Needed: 4,000,000 a year of the piece that joins shaft, magnet ring and propeller in a small drone's outrunner motor. It turns at up to 38,000 rpm, carries 5 mN m and 0.7 N of lift, and should let air through to cool the coils.

Heights are from the top face of the upper bearing, whose inner ring is 2.2 mm across.
- The cap must rest on that inner ring alone.
- Shaft: 1.5 mm, ground, held without a key.
- Steel flux ring: 13.5 mm outside, top edge at 1.0 mm, with a recess 12.6 mm across and 0.7 mm deep.
- The coils reach up to 0.05 mm, out to a radius of about 4.5 mm.
- Propeller: a hub 9.4 mm across sits at 2.3 mm, centred by the shaft. Two M1.4 screws, 5.2 mm apart, reach 1.7 mm below that seat.

Everything that spins is centred by this piece, so the shaft bore and the ring's spigot are turned in one chucking, from 6061-T6 aluminium for low mass.

The bore is 1.485 mm, a 0.015 mm press over 2.2 mm of length, above a 0.1 mm lead-in. The spigot is 12.65 mm, 0.05 mm tight in the steel ring, and 0.6 mm long, so the rim seats before the spigot bottoms. A nose 2.2 mm across rests on the bearing's inner ring and keeps the disc 0.35 mm above the coils.

The disc is 1.9 mm thick at the propeller screws, which end 0.2 mm short of its underside. Outside the flat seat the top slopes away to a thin rim.

Six windows, 1 mm wide, are milled through this slope at a 5.3 mm radius. The propeller's hub ends at 4.7 mm and leaves them open. The spokes between them are 1.4 mm wide.

The part in FreeCAD (millimetres):

```python
"""Bell cap. Heights are from the underside of the motor's base; the top face of the upper bearing is at z = 7."""

import math

import FreeCAD as App
import Part
from FreeCAD import Vector

PROP_SCREW_R = 2.6
M14 = 1.4
STATOR_Z = 3.6
STATOR_H = 2.8
TUBE_TOP = STATOR_Z + STATOR_H
SHAFT_D = 1.5
FLANGE_T = 0.6
BELL_D = 13.5
BELL_BORE = 12.6
BELL_SEAM = 8
BELL_TOP = 9.3
BELL_FLOOR, BELL_RIM, BELL_FLAT_D, BELL_NOSE_D, WINDOW_R, WINDOW_WIDTH, WINDOW_SPAN, WINDOWS = 7.4, 8.3, 9.6, 2.2, 5.3, 1, 34, 6
LEAD_IN = 0.1
PRESS = 0.015  # on the shaft, which is ground to h4; the bores are held to 0.004
CAP_PRESS = 0.05  # of the flux ring on the cap's spigot, both as turned


def lathe_part(points):
    wire = Part.makePolygon([Vector(r, 0, z) for r, z in points + points[:1]])
    return Part.Face(wire).revolve(Vector(0, 0, 0), Vector(0, 0, 1), 360)


def polar(radius, angle):
    a = math.radians(angle)
    return Vector(radius * math.cos(a), radius * math.sin(a), 0)


def arc_slot(radius, span, width, height):
    inner, outer, end = radius - width / 2, radius + width / 2, span / 2
    arcs = [
        Part.Arc(polar(outer, -end), polar(outer, 0), polar(outer, end)),
        Part.Arc(polar(outer, end), polar(radius, end) + polar(width / 2, end + 90), polar(inner, end)),
        Part.Arc(polar(inner, end), polar(inner, 0), polar(inner, -end)),
        Part.Arc(polar(inner, -end), polar(radius, -end) + polar(width / 2, -end - 90), polar(outer, -end)),
    ]
    wire = Part.Wire([arc.toShape() for arc in arcs])
    return Part.Face(wire).extrude(Vector(0, 0, height))


SPIGOT_R = (BELL_BORE + CAP_PRESS) / 2
BELL_PROFILE = [((SHAFT_D - PRESS) / 2 + LEAD_IN, TUBE_TOP + FLANGE_T), (BELL_NOSE_D / 2, TUBE_TOP + FLANGE_T), (BELL_NOSE_D / 2, BELL_FLOOR),  # nose
                (SPIGOT_R - LEAD_IN, BELL_FLOOR), (SPIGOT_R, BELL_FLOOR + LEAD_IN), (SPIGOT_R, BELL_SEAM),  # spigot
                (BELL_D / 2, BELL_SEAM), (BELL_D / 2, BELL_RIM), (BELL_FLAT_D / 2, BELL_TOP), ((SHAFT_D - PRESS) / 2, BELL_TOP),  # rim and propeller seat
                ((SHAFT_D - PRESS) / 2, TUBE_TOP + FLANGE_T + LEAD_IN)]  # bore

cap = lathe_part(BELL_PROFILE)

window = arc_slot(WINDOW_R, WINDOW_SPAN, WINDOW_WIDTH, BELL_TOP + 1)
for i in range(WINDOWS):
    cap = cap.cut(window.rotated(Vector(0, 0, 0), Vector(0, 0, 1), i * 360 / WINDOWS))

for y in (PROP_SCREW_R, -PROP_SCREW_R):
    cap = cap.cut(Part.makeCylinder(M14 / 2, BELL_TOP + 1, Vector(0, y, 0)))

result = cap
Part.show(result)
```
